If someone overfills the robot's disinfectant tank, the surplus must leave sideways through the filler neck and into a hose. This note covers the connection between the two.

The neck is a PP tube, 44 mm outside and 32 mm inside, with a 20 mm cross hole. The hose is EPDM, 16 mm bore and 20 mm outside, held by a 7 mm ear clamp. It leaves level, square to the neck's axis, and has 95 mm from the neck's outside before it must bend.

Flow: 2 L/min with no more than 18 mm of liquid above the hole's centre, because higher up it would pour into the mist chamber. The liquid is hypochlorous acid or dilute peroxide. The joint to the neck must never leak or work loose. 200 a year. Nothing may stick into the neck's bore, where a strainer hangs.

PP is the choice because it welds to the PP neck, which gives a joint without seal or thread, and it stands the disinfectants.

The root is 19.8 mm across and 14 mm long. Its end lies at the neck's bore; 6 mm fills the wall and 8 mm stands outside, where the weld bead runs round it. A short lead-in helps it into the hole.

The tail is 16.5 mm across, so the 16 mm hose stretches on, and 26 mm long, which leaves ample room for the 7 mm clamp. Its last 3 mm taper to 15 mm. The step up to the root stops the hose short of the weld.

A 12.5 mm bore leaves 2 mm of wall under the clamp. With 18 mm of head it passes 0.6 × 123 mm² × 0.59 m/s, or 2.6 L/min. All of it is round, so it is turned and drilled from rod.

The part in OpenSCAD (millimetres):

```openscad
// Overflow spigot.

$fn = 96;

SPILL_ROOT = 20;
SPILL_BORE = 16;

SPILL_TAIL = 14;
SPILL_L = 40;
SPILL_WAY = 12.5;
SPILL_OUTSIDE = [
    [SPILL_ROOT / 2 - 0.6, 0],
    [SPILL_ROOT / 2 - 0.1, 0.5],
    [SPILL_ROOT / 2 - 0.1, SPILL_TAIL],
    [SPILL_BORE / 2 + 0.25, SPILL_TAIL],
    [SPILL_BORE / 2 + 0.25, SPILL_L - 3],
    [SPILL_BORE / 2 - 0.5, SPILL_L]
];

// A body of revolution about z from (radius, z) corners.
module turned(profile) {
    rotate_extrude()
        polygon(profile);
}

turned(concat(
    [[SPILL_WAY / 2, 0]],
    SPILL_OUTSIDE,
    [[SPILL_WAY / 2, SPILL_L]]
));
```
